Between the right leg of a toy walker and its separate toe and heel sits this foot, needed 100,000 times a year. From the middle of the sole (millimetres, x outward, y to the rear, z up from the floor), the leg's inner face is at x 3.5 and its outer at 9.5; it leans forward 12.6 degrees, its front edge running from y 5.5 at z 2.7 to y 2.4 at z 16.7, and has sockets 2.8 by 5.4 centred at (y 6.3, z 13.1) and (15.9, 15.2), with a ledge for a catch 5.7 deep at (10.5, 16.8). Toe and heel have sockets from x -2.6 to 1.2 and 22.4 to 25.6 ahead and behind, 4.3 deep from z 7 and open toward the foot above z 4.7, and the heel's 2.7 thick prong passes underneath; each bears 0.3 N at 59 inboard, joints take 50 N, and other models need spare joining points.

Each prong's 0.3 N at 59 mm twists its joint by about 18 N mm. The foot therefore hangs a stout post, 3.8 by 3.2 mm, from a lug at either end and ties its upper part to the wall, which takes the twist.

The body is an ABS box 42 mm long with 1.3 mm walls, open on the inside. Its underside is at z 2.7, the height of the heel's prong. Ahead of the leg the box widens by 6 mm and ends flush with the leg's outer face.

Two channel-shaped prongs, 13 mm long, pass through the leg. They grip over the first 1.5 mm and only guide beyond. Between them a sprung hook catches the ledge, and its 45 degree back lets go under a pull.

Prongs, hook and box all run along x, so the mould draws that way and parts through the posts. A tube bored 4.5 mm, pegs, a stud and a clip serve the other models.

The model, in FreeCAD:

```python
"""Right foot. It is drawn as the left one, with x outward, and mirrored at the end: in the result, outward is -x."""

import math
import FreeCAD as App
import Part
from FreeCAD import Vector

WALL = 1.3
DRAFT = 0.6
PRESS = 0.015
SHORT_LAND = 1.5
LEAD = 0.3  # lead-in chamfer
CRANK = Vector(0, 53, 0)
THROW = 5  # from the crank's axis to the leg's hip
CRANK_ANGLE = 19  # the hip stands this far behind bottom centre, in degrees about the crank's axis
LEG_TILT = 12.6  # the standing leg leans forward
BARB = 0.4
BARB_L = 1.6
NOSE_L = 1
DETENT_T, DETENT_L = 1, 5.7  # thickness of the sprung hook's arm, and its length up to the barb
LEG_X, LEG_W = 44, 6
LEG_FRONT = -9.1
LEG_SOLE = -45.8
FORK_U, FORK_V = ((-7.4, -4.6), (2.4, 5.2)), (-37.4, -32)  # the foot's two prongs
ANKLE_U, ANKLE_W = -1.1, 2.2  # the detent between them
FOOT_X, FOOT_Y = 40.5, -3
FOOT_HALF, FOOT_TOP, FOOT_IN = 21, 16.7, -6
FOOT_OUT, FOOT_BACK = LEG_X + LEG_W - FOOT_X, LEG_X - FOOT_X
FORK_L = 13
TOE_H = 7
TOE_STEP = 27
ROOT_X, LUG_OUT = -4.2, 3  # inner face of the toe's root, and outer edge of the lug over it
POST_X, POST_Y, POST_NECK = (-2.6, 1.2), (22.4, 25.6), 4.8  # the toe's post, which is tied to the box above this height
PRONG_T = 2.7


def turned(point, angle):
    return App.Rotation(Vector(0, 0, 1), angle).multVec(Vector(*point))


def polar(length, angle):
    return turned((length, 0), angle)


LEFT_HIP = CRANK + polar(THROW, CRANK_ANGLE - 90)


def frame(origin, x_dir, z_dir):
    return App.Placement(origin, App.Rotation(x_dir, z_dir.cross(x_dir), z_dir))


def side(x):
    return frame(Vector(x, 0, 0), Vector(0, 1, 0), Vector(1, 0, 0))


def level(z):
    return App.Placement(Vector(0, 0, z), App.Rotation())


def box_points(us, vs):
    return [(us[0], vs[0]), (us[1], vs[0]), (us[1], vs[1]), (us[0], vs[1])]


def outline(points, inset=0.0, round_off=None):
    """A closed wire in XY, with its sides moved inward by inset. round_off: {corner: radius before the inset}."""
    points = [Vector(*p) for p in points]
    before, after = points[-1:] + points[:-1], points[1:] + points[:1]
    up = Vector(0, 0, math.copysign(1, sum(a.cross(b).z for a, b in zip(points, after))))
    corners = []
    for i, (a, p, b) in enumerate(zip(before, points, after)):
        d1, d2 = (p - a).normalize(), (b - p).normalize()
        n1, n2 = up.cross(d1), up.cross(d2)
        p = p + (n1 + n2) * (inset / (1 + n1.dot(n2)))
        if round_off and i in round_off:
            radius, half = round_off[i] - inset, d1.getAngle(d2) / 2
            reach = radius * math.tan(half)
            middle = p + (d2 - d1).normalize() * (radius / math.cos(half) - radius)
            corners.append((p - d1 * reach, middle, p + d2 * reach))
        else:
            corners.append((p, None, p))
    edges = []
    for (start, middle, end), following in zip(corners, corners[1:] + corners[:1]):
        if middle is not None:
            edges.append(Part.Arc(start, middle, end).toShape())
        edges.append(Part.LineSegment(end, following[0]).toShape())
    return Part.Wire(edges)


def pad(plane, points, height, draft=0.0, round_off=None):
    """Extrudes an outline along the plane's normal. round_off: {corner: radius}."""
    base = outline(points, 0.0, round_off)
    if draft:
        end = outline(points, abs(height) * math.tan(math.radians(draft)), round_off)
        solid = Part.makeLoft([base, end.translated(Vector(0, 0, height))], True, True)
    else:
        solid = Part.Face(base).extrude(Vector(0, 0, height))
    solid.Placement = plane
    return solid


def post(plane, at, d, height, draft=0.0, lead=0.0):
    """A round boss, or the room of a bore; lead chamfers its free end."""
    tip = d / 2 - abs(height) * math.tan(math.radians(draft))
    end = [(tip, height - math.copysign(lead, height)), (tip - lead, height)] if lead else [(tip, height)]
    points = [(0, 0), (d / 2, 0), *end, (0, height), (0, 0)]
    section = Part.Face(Part.makePolygon([Vector(r, 0, h) for r, h in points]))
    solid = section.revolve(Vector(0, 0, 0), Vector(0, 0, 1), 360)
    solid.Placement = plane * App.Placement(Vector(*at), App.Rotation())
    return solid


def joined(piece, *solids):
    for solid in solids:
        piece = piece.fuse(solid).removeSplitter()
    return piece


def detent(root, along, barb, width):
    """A springy arm that runs from root to its barb, whose 45 degree back lets go under a pull; root lies on the barb's side."""
    tip, lean = DETENT_L + BARB_L, math.tan(math.radians(DRAFT))
    profile = [(-DETENT_T, -0.2), (0, -0.2), (lean * DETENT_L, DETENT_L), (BARB + 0.1, DETENT_L + BARB), (BARB + 0.1, tip - NOSE_L), (-0.1, tip), (lean * tip - DETENT_T, tip)]
    across = barb.cross(along)
    arm = pad(frame(root - across * (width / 2), barb, across), profile, width)
    room = pad(frame(root - along * 0.2, barb, along), box_points((-2, 2), (-width / 2, width / 2)), tip + 1, DRAFT)
    return arm.common(room)


def from_leg(u, v):
    """A point of the leg in the foot's (y, z)."""
    p = LEFT_HIP + turned((u, v), LEG_TILT)
    return p.x - FOOT_Y, p.y


def foot_front(inset):
    """The part of the box that stands out in front of the leg."""
    (y0, z0), (y1, z1) = from_leg(LEG_FRONT - 0.1 - inset, 0), from_leg(LEG_FRONT - 0.1 - inset, LEG_SOLE)
    back = [(y0 + (y1 - y0) * (z - z0) / (z1 - z0), z) for z in (PRONG_T + inset, FOOT_TOP - inset)]
    return [(inset - FOOT_HALF, PRONG_T + inset), *back, (inset - FOOT_HALF, FOOT_TOP - inset)]


FOOT_ROOM = box_points((WALL - FOOT_HALF, FOOT_HALF - WALL), (PRONG_T + WALL, FOOT_TOP - WALL))
FOOT_TUBE, FOOT_PEG, FOOT_POST, FOOT_STUD = (-2.2, 7.6), (-18.6, 10), (8.3, 14), (-19, 4.7)
ANKLE_ROOT = Vector(FOOT_BACK, *from_leg(ANKLE_U, FORK_V[1] - 0.1))
ANKLE = (ANKLE_ROOT, Vector(1, 0, 0), Vector(0, *tuple(polar(1, 90 + LEG_TILT))[:2]), ANKLE_W)


def make_left_foot():
    box = box_points((-FOOT_HALF, FOOT_HALF), (PRONG_T, FOOT_TOP))
    corners = {2: 0.6, 3: 0.6}
    piece = joined(
        pad(side(0), box, FOOT_IN, DRAFT, corners),
        pad(side(0), box, FOOT_BACK, DRAFT, corners),
        pad(side(0), foot_front(0), FOOT_OUT, DRAFT, {3: 0.6}),
    )
    piece = piece.makeFillet(0.5, [e for e in piece.Edges if e.CenterOfMass.x > FOOT_OUT - 0.01])
    piece = joined(piece, pad(side(0), box_points((12.2, 18), (FOOT_TOP - 0.5, FOOT_TOP + 3.4)), FOOT_BACK, DRAFT))
    piece = piece.cut(pad(side(FOOT_IN), FOOT_ROOM, FOOT_BACK - WALL - FOOT_IN, DRAFT))
    piece = piece.cut(pad(side(FOOT_BACK - WALL), foot_front(WALL + 0.1), FOOT_OUT - FOOT_BACK, DRAFT))

    # Two channel prongs plug into the leg
    v0, v1 = FORK_V[0] - PRESS / 2, FORK_V[1] + PRESS / 2
    for (u0, u1), way in zip(FORK_U, (1, -1)):
        web, lip = (u1, u0)[::way]
        web, lip = web + way * PRESS / 2, lip - way * PRESS / 2
        channel = [(web, v0), (web, v1), (lip, v1), (lip, v1 - 1.2), (web - way * 1.2, v1 - 1.2), (web - way * 1.2, v0 + 1.2), (lip, v0 + 1.2), (lip, v0)]
        points = [from_leg(u, v) for u, v in channel]
        piece = joined(
            piece,
            pad(side(FOOT_BACK - 0.5), points, SHORT_LAND + 0.5),
            pad(side(FOOT_BACK + SHORT_LAND), points, FORK_L - SHORT_LAND, DRAFT),
        )
    ankle = [from_leg(ANKLE_U + s * ANKLE_W / 2, FORK_V[1] - v) for s, v in ((-1, 0.1), (1, 0.1), (1, 1.6), (-1, 1.6))]
    piece = joined(piece, pad(side(0), ankle, FOOT_BACK), detent(*ANKLE))

    # Lugs for toe and heel, each with a stout post that takes the prong's leverage into the wall
    xs, (y0, y1) = (POST_X[0] - PRESS / 2, POST_X[1] + PRESS / 2), (POST_Y[0] - PRESS / 2, POST_Y[1] + PRESS / 2)
    for s in (1, -1):
        wall = s * (FOOT_HALF - 0.5)
        piece = joined(
            piece,
            pad(level(TOE_H), box_points((ROOT_X, LUG_OUT), (wall, s * TOE_STEP)), WALL, round_off={2: 1.2, 3: 1.2}),
            pad(level(TOE_H), box_points(xs, (wall, s * y1)), POST_NECK - TOE_H),
            pad(level(POST_NECK), box_points(xs, (s * y0, s * y1)), PRONG_T + 0.1 + LEAD - POST_NECK),
            pad(level(PRONG_T + 0.1 + LEAD), box_points(xs, (s * y0, s * y1)), -LEAD, 45),
        )

    # Fittings for other builds
    piece = joined(piece, post(side(FOOT_OUT - 0.5), FOOT_TUBE, 6.8, 11.5, DRAFT))
    piece = piece.cut(post(side(FOOT_OUT + 11), FOOT_TUBE, 4.5, -11 - WALL - 0.1, DRAFT))
    rib = [(-4.6, PRONG_T + 0.1), (0.8, PRONG_T + 0.1), (0.8, PRONG_T + 1.2), (-0.8, 4.8), (-3.2, 4.8), (-4.6, PRONG_T + 1.2)]
    piece = joined(
        piece,
        pad(side(FOOT_OUT - 0.5), rib, 10, DRAFT),
        post(side(FOOT_OUT - 0.5), FOOT_PEG, 3.4, 6, DRAFT),
        pad(side(FOOT_OUT - 0.5), box_points((0.2 - FOOT_HALF, FOOT_PEG[0] - 1), (9, 10.2)), 5, DRAFT),
    )
    piece = piece.cut(post(side(FOOT_OUT + 5.5), FOOT_PEG, 1.4, -3))
    piece = joined(piece, post(side(FOOT_BACK - 1), FOOT_POST, 3.4, FOOT_IN - FOOT_BACK + 1, DRAFT))
    piece = piece.cut(post(side(FOOT_IN), FOOT_POST, 1.4, 3))
    clip = [(-6.6, FOOT_TOP - 0.3), (0, FOOT_TOP - 0.3), (-0.2, 22.6), (-1.7, 22.6), (-1.7, 19.2), (-4.9, 19.2), (-4.9, 22.6), (-6.4, 22.6)]
    return joined(
        piece,
        post(side(FOOT_OUT - 1), FOOT_STUD, 2.2, -12, DRAFT, LEAD),
        pad(side(-3), box_points((FOOT_HALF - 0.3, FOOT_HALF + 0.9), (11.2, 12.6)), 6),
        pad(side(-1), clip, 4, round_off={4: 1.4, 5: 1.4}),
        pad(side(-3), box_points((-17, -12.6), (FOOT_TOP - 0.3, FOOT_TOP + 1.4)), 3, round_off={2: 1, 3: 1}),
    )


result = make_left_foot().mirror(Vector(0, 0, 0), Vector(1, 0, 0))
Part.show(result)
```
